A small spray motor sits in a metal barrel at the foot of a vertical tube. The part wanted here closes the barrel's top and joins it to the tube.

Heights are from the barrel's top, on the common axis. The barrel's upper 12 mm is 49.8 mm in diameter, above a shoulder of 52 mm. It has three M3 tapped holes right through its wall, 6 mm below the top, at 55, 180 and 305 degrees from outboard. The motor in it is 38 mm in diameter and stands 7 mm above the barrel's top. The tube is 28 mm outside and ends 14 mm above the barrel, with an M4 cross bolt at 23 mm, square to the outboard direction. It has a 3 mm weep hole at 18 mm, facing inboard. The motor's lead passes down inside it through a rubber grommet for a 22 mm hole in a 2.5 mm wall.

About 0.4 kg hangs from the part, at up to 10 g. Pesticide and fertiliser run over it, and none may reach the motor. Quantity: 1,000 a year.

Spray liquid wets this part all day, so I choose glass-filled polypropylene, which resists those chemicals and hardly takes up water. It is injection moulded as a round dome, 56 mm across and about 44 mm high, with walls near 3 mm that thicken to about 5 mm in the shoulder between skirt and socket.

The skirt slides 11.7 mm down over the barrel, and a 2 mm ledge inside rests on the barrel's top. The three screw holes follow the barrel's uneven angles, so the head fits one way only, with its drain facing inboard like the tube's weep hole.

Above, an 18 mm deep socket holds the tube, which stands on a 2.5 mm floor. The grommet seals the 22 mm hole in that floor. Water that runs down inside the tube collects on the floor and leaves through a 3 mm drain whose lower edge is 2.5 mm above it, so only a shallow puddle can stay on the seal.

The joint with the barrel needs a seal. The skirt has 0.1 mm of play all round at the ledge and 0.25 mm near its rim, and without a seal liquid would creep up so narrow a gap, over the barrel's edge and past the screws to the motor. So I ask the barrel's designer for a groove 47.6 mm in diameter and 2 mm wide, centred 2.5 mm below its top, for a 47 x 1.5 mm FKM O-ring, which the skirt squeezes by about 0.27 mm, or 18%. The three screws are set in thread sealant.

The ring stands 0.4 mm proud of the barrel, more than the play near the rim, so the rim has a lead-in 0.5 mm wide and 1 mm high that gathers it. On its way the ring passes the skirt's screw holes, so it is greased, and their inner edges must be free of flash.

The load is small: 39 N about 50 mm below the tube's end is 2 N m.

The part in FreeCAD (millimetres):

```python
"""Atomiser head. A dome over the barrel; what runs down the stalk drains above its floor."""

import math
import FreeCAD as App
import Part
from FreeCAD import Vector

CLEAR = {3: 3.4, 4: 4.5, 5: 5.5, 6: 6.6, 8: 9}  # clearance holes of metric screws
STALK_D = 28
STALK_Z = (-64, -200)
STALK_BOLTS = (-78, -191)
SPRAYER_Z = -214
BARREL_D = 52
HEAD_SEAT = 49.8
HEAD_RIM = -11.7
WEEP_D = 3
DRAIN_Z = 18
SHELL_SCREWS = (55, 180, 305)
HEAD_SCREW = (27.85, -6)


def polar(radius, angle):
    return radius * math.cos(math.radians(angle)), radius * math.sin(math.radians(angle))


def turned(profile):
    """Revolves a profile of (radius, height) about the z axis."""
    points = [Vector(radius, 0, z) for radius, z in profile]
    face = Part.Face(Part.makePolygon(points + points[:1]))
    return face.revolve(Vector(0, 0, 0), Vector(0, 0, 1), 360)


def drilled(shape, holes):
    """Cuts holes (entry, direction, diameter, depth)."""
    return shape.cut([Part.makeCylinder(d / 2, depth, Vector(*entry), Vector(*along)) for entry, along, d, depth in holes])


def radial_holes(r, z, d, depth):
    """The holes of the three screws round the head."""
    return [((*polar(r, angle), z), (*polar(-1, angle), 0), d, depth) for angle in SHELL_SCREWS]


HEAD_HOLES = [
    ((0, 18, STALK_BOLTS[1] - SPRAYER_Z), (0, -1, 0), CLEAR[4], 36),
    ((-19, 0, DRAIN_Z), (1, 0, 0), WEEP_D, 6),
    *radial_holes(HEAD_SCREW[0] + 0.5, HEAD_SCREW[1], CLEAR[3], 4.5),
]
HEAD_FLOOR = (11.5, STALK_Z[1] - SPRAYER_Z)
HEAD_WAY = 22

r, (under, floor), seat = BARREL_D / 2, HEAD_FLOOR, HEAD_SEAT / 2 + 0.1
# The rim's lead-in gathers the O-ring in the barrel's groove
head = turned([
    (STALK_D / 2 + 0.35, 32),
    (16.8, 32),
    (17.2, 17),
    (24, 14),
    (r + 1.5, 6),
    (r + 2, HEAD_RIM),
    (seat + 0.65, HEAD_RIM),
    (seat + 0.15, HEAD_RIM + 1),
    (seat, 0),
    (seat - 2, 0),
    (seat - 2.2, 7),
    (20, under),
    (HEAD_WAY / 2, under),
    (HEAD_WAY / 2, floor),
    (STALK_D / 2 + 0.16, floor),
])
head = drilled(head, HEAD_HOLES)

result = head
Part.show(result)
```
